A street sweeper's body needs an upright hoop across its middle to carry the roof, sensors and air chamber.
- Datum: the machine's middle plane; z = 0 on the chassis arms on which the feet stand. These are 40 mm wide and end at x = ±536.
- Flat side frames bear on the legs' outer faces: x = ±529 at z = 0, leaning in by 3.4°.
- Welded to the rear face: a 30 mm square roof beam centred at x = 0, z = 1,144, and two 50 mm angles, z = 912 to 962, reaching out to x = ±460.
- Welded to the front face: sensor brackets 40 mm wide, at about x = ±424, z = 1,136.
- The roof's underside is at z = 1,194 out to x = ±378 and falls to 1,132 at ±460.
- Load: 90 kg, with 3 g down and 0.5 g sideways. At most 10 kg of it hangs on the roof beam, the rest near the legs.
- Inside the body, damp. 200 a year.

The roof's falling edge decides the form. Straight tubes mitred at the corners would reach z = 1,166 at x = 460, where the roof is at 1,132. So the hoop is one length of tube, bent at both top corners to 100 mm on its middle line. That takes the corner well inside the roof and saves two welds.

The tube is S235, 30 x 30 x 2 mm. Square tube gives the side frames, beam, angles and brackets flat faces to weld to. The legs lean in by 3.4°, so the side frames lie flat on them. The hoop's top passes 28 mm under the roof's middle.

Sideways, 90 kg at 0.5 g is about 440 N, or 220 N a leg. With feet and corners stiff, 220 N x 0.575 m = 127 N m, and 65 MPa in the tube. Down, 10 kg at 3 g bend the top less: 294 N x 0.89 m / 4 = 65 N m.

CAD program (FreeCAD, mm):

```python
"""Middle hoop. Here z = 0 is the floor under the machine, 480 mm below the top of the chassis arms."""

import math
import FreeCAD as App
import Part
from FreeCAD import Vector


def sin(angle):
    return math.sin(math.radians(angle))


def cos(angle):
    return math.cos(math.radians(angle))


def tan(angle):
    return math.tan(math.radians(angle))


WALL = 4
LATTICE = 5  # steel frames behind the panels, one M5 diameter thick
CAGE_TUBE = (30, 30, 2)

LEAN = 3.4
LOWER_X, STEP = 597, 30  # x where the outer face of the body's lower side panels would meet the floor; the upper panels lie a step further in
CHASSIS_TOP = 480
HOOPS = {"Front hoop": (325, 1368), "Middle hoop": (900, 1646), "Rear hoop": (1790, 1632)}  # y, top
HOOP_R, HOOP_X = 100, LOWER_X - (STEP + WALL + LATTICE + CAGE_TUBE[0] / 2) / cos(LEAN)  # HOOP_X: a leg's middle line at the floor


def hoop_x(z):
    return HOOP_X - z * tan(LEAN)


def hoop_corners(name):
    """The middle line of a hoop, (x, z), from its left foot."""
    foot, top = CHASSIS_TOP + CAGE_TUBE[0] / 2 * sin(LEAN), HOOPS[name][1] - CAGE_TUBE[0] / 2
    return [(hoop_x(foot), foot), (hoop_x(top), top), (-hoop_x(top), top), (-hoop_x(foot), foot)]


def bent_bar(corners, w, h):
    """A solid bar along the middle line of a hoop: w in the plane of the hoop, h along y."""
    (foot_x, foot_z), (_, top) = corners[:2]
    bend_z = top - HOOP_R
    bend_x = hoop_x(bend_z) - HOOP_R / cos(LEAN)

    def leg(d, side):
        """Foot, then start, middle and end of the bend, at d outside the middle line."""
        points = [(foot_x + d * cos(LEAN), foot_z + d * sin(LEAN))]
        for angle in (LEAN, (LEAN + 90) / 2, 90):
            points.append((bend_x + (HOOP_R + d) * cos(angle), bend_z + (HOOP_R + d) * sin(angle)))
        return [Vector(side * x, -h / 2, z) for x, z in points]

    edges = []
    for d, side in ((w / 2, 1), (-w / 2, -1)):  # out along the outer side, back along the inner side
        foot, low, mid, high = leg(d, side)
        foot2, low2, mid2, high2 = leg(d, -side)
        edges += [
            Part.LineSegment(foot, low).toShape(),
            Part.Arc(low, mid, high).toShape(),
            Part.LineSegment(high, high2).toShape(),
            Part.Arc(high2, mid2, low2).toShape(),
            Part.LineSegment(low2, foot2).toShape(),
            Part.LineSegment(foot2, leg(-d, -side)[0]).toShape(),
        ]
    return Part.Face(Part.Wire(edges)).extrude(Vector(0, h, 0))


name = "Middle hoop"

corners = hoop_corners(name)
w, h, wall = CAGE_TUBE
bent = bent_bar(corners, w, h).cut(bent_bar(corners, w - 2 * wall, h - 2 * wall))

result = bent
Part.show(result)
```
